Pressed or lifted by the rider's left toe, this lever works a motorcycle's gearbox through a rod. Positions are from the pivot axis (ahead, below) and the hub's outboard face: a 23 mm bush with a 30 mm flange is pressed in from outboard, the hub has 15.5 mm between flange and shim and needs 0.2 mm of float; a 10 mm toe peg with an M6 thread stands on the outboard face at 123.5, 42 mm, and the toe presses on it 20 mm outboard of that face; and an M6 screw at 19.5, 47 mm holds a rod end, its ball 7.5 mm outboard. The fixed hanger lies 15.4 mm inboard of that face, the lever swings 15 degrees each way, and it must bear 300 N at the toe, or 770 N at the rod; 300 a year, used in the wet.

A bell crank with arms of 130 and 51 mm does the job, at a ratio of 2.6. It is milled from 7075-T6 plate, because 300 a year will not pay for a forging die, and then clear anodised.

The hub is 15.3 mm wide, which leaves the 0.2 mm of float, and 31 mm across, so 4 mm of wall surrounds the bush. The arms are only 8.3 mm thick and lie at the outboard side, away from the hanger. The inboard face slopes down from the hub to meet them, so there is no sharp step at the root.

Three slots lighten the arms, two towards the toe and one towards the rod. I estimate a peak of 260 MPa at 300 N, about half of yield, still to be tested. The toe peg's screw is countersunk into the inboard face. The rod end's hole is a close 6.1 mm.

CAD program (CadQuery, mm):

```python
"""Shift lever, from the pivot axis and the hub's inboard face: x points rearward, y up and z outboard, so the outboard face is at z = HUB_T."""

from math import acos, atan2, cos, hypot, sin, tan
import cadquery as cq

EDGE = 0.7  # chamfer on milled outlines
M6_CLOSE = 6.1
M6_CLEAR = 6.6
WEB_R = 4
BUSH_OD = 23
BUSH_FLANGE_T = 1.5
HUB_R, HUB_T, LEVER_T = 15.5, 15.3, 8.3  # hub and bush flange together are 16.8, longer than the longest bush (16.75), so the bush never reaches the shim
SHIFT_RAMP = (41, 25)
TIP_R, TIP_CSK_D = 8, 13.5  # for M6 countersunk heads, ISO 10642
SHIFT_TOE, SHIFT_EYE = (-123.5, -42), (-19.5, -47)
SHIFT_TOE_ARM = [(0, 7.5, 5), (-17, -23, 30), (-71, 24.5, -40), (*SHIFT_TOE, TIP_R), (-74, 23, 60)]
SHIFT_EYE_ARM = [(-6, -4, 11), (*SHIFT_EYE, 7)]
SHIFT_SLOTS = [[(-110, -39, 3.8), (-71.5, -28, 4.5)],
               [(-56.5, -25, 4.5), (-61, 1, 30), (-25.5, -7, 5), (-61, 1, -21)],
               [(-11, -21, 3.9), (-15, -32.5, 3.5)]]
WEB_CORNERS = [(-12.4, 9.3), (-18.9, -11.7), (1.2, -15.5)]  # where the arms meet the hub and each other
BRAKE_TOE = (-135, -34)


def belt(circles):
    """The outline of a belt that runs anticlockwise round circles (x, y, r)."""
    runs = []
    for (x0, y0, r0), (x1, y1, r1) in zip(circles, circles[1:] + circles[:1]):
        dx, dy = x1 - x0, y1 - y0
        out = atan2(dy, dx) - acos((r0 - r1) / hypot(dx, dy))
        runs.append(((x0 + r0 * cos(out), y0 + r0 * sin(out)),
                     (x1 + r1 * cos(out), y1 + r1 * sin(out))))
    outline = cq.Workplane("XY").moveTo(*runs[0][0])
    for (_, end), (start, _) in zip(runs, runs[1:] + runs[:1]):
        outline = outline.lineTo(*end).tangentArcPoint(start, relative=False)
    return outline.close()


def ramp_section(end, blend):
    """What is cut from a lever's inboard face, as radius and z."""
    far, low = 1.2 * hypot(*BRAKE_TOE), HUB_T - LEVER_T
    slope = atan2(low, end - HUB_R)
    t = blend * tan(slope / 2)
    return (
        cq.Workplane("XZ")
        .moveTo(HUB_R, 0)
        .lineTo(HUB_R, -1)
        .lineTo(far, -1)
        .lineTo(far, low)
        .lineTo(end + t, low)
        .tangentArcPoint((end - t * cos(slope), low - t * sin(slope)), relative=False)
        .close()
    )


# A hub with arms that taper on the inboard side
body = cq.Workplane("XY").circle(HUB_R).extrude(HUB_T)
for arm in (SHIFT_TOE_ARM, SHIFT_EYE_ARM):
    body = body.union(belt(arm).extrude(HUB_T))

webs = [cq.selectors.NearestToPointSelector((x, y, HUB_T / 2)) for x, y in WEB_CORNERS]
body = body.edges(webs[0] + webs[1] + webs[2]).fillet(WEB_R)

for slot in SHIFT_SLOTS:
    body = body.cut(belt(slot).extrude(HUB_T))
body = body.faces(">Z").edges().chamfer(EDGE)
body = body.cut(ramp_section(*SHIFT_RAMP).revolve(360, (0, 0, 0), (0, 1, 0)))

# bush in the hub, and the hole at the eye
top = cq.Workplane("XY", origin=(0, 0, HUB_T))
body = body.copyWorkplane(top).pushPoints([(0, 0)]).cskHole(BUSH_OD, BUSH_OD + 2 * BUSH_FLANGE_T, 90)
body = body.copyWorkplane(top).pushPoints([SHIFT_EYE]).hole(M6_CLOSE)

# the toe peg is screwed on from the inboard side
inboard = cq.Workplane(cq.Plane(origin=(*SHIFT_TOE, HUB_T - LEVER_T), xDir=(1, 0, 0), normal=(0, 0, -1)))
body = body.copyWorkplane(inboard).pushPoints([(0, 0)]).cskHole(M6_CLEAR, TIP_CSK_D, 90)

result = body
```
